Customers send drones back when the battery rattles, so something has to press lightly on the pack in its bay. Above the middle of the pack, the frame has a shallow cup, 8.7 x 4.7 mm with 1 mm corners and open downward. Its floor is 1.8 mm above the pack, and its rim 0.6 mm above.

The pack is a soft pouch of 12.5 g that slides in and out under the cup at every change, by hand. Hard knocks are taken by the rim. The part must stay in its cup when the bay is empty; 20,000 a year.

Only a light, springy push is wanted, since the rim takes the knocks and a hard point could dent the pouch. Foam does that, and die cutting from sheet is the cheapest way to shape it.

The pad is 2.5 mm thick. With 1.8 mm between pack and cup it's squeezed by 0.7 mm, a good quarter: enough to take up tolerances and still let the pack slide by hand.

In plan it measures 9 x 5 mm, which is 0.3 mm more than the cup each way, so it holds itself in by friction and needs no glue. The corners have the cup's 1 mm radius. How much spring it keeps after months under load is to be tested.

The model, in build123d:

```python
"""Battery pad."""

from build123d import *

BATTERY_PAD, BATTERY_PAD_R = (9, 5, 2.5), 1  # the cell squeezes it by a good quarter

with BuildPart() as pad:
    with BuildSketch():
        RectangleRounded(*BATTERY_PAD[:2], BATTERY_PAD_R)
    extrude(amount=BATTERY_PAD[2])

result = pad.part
```
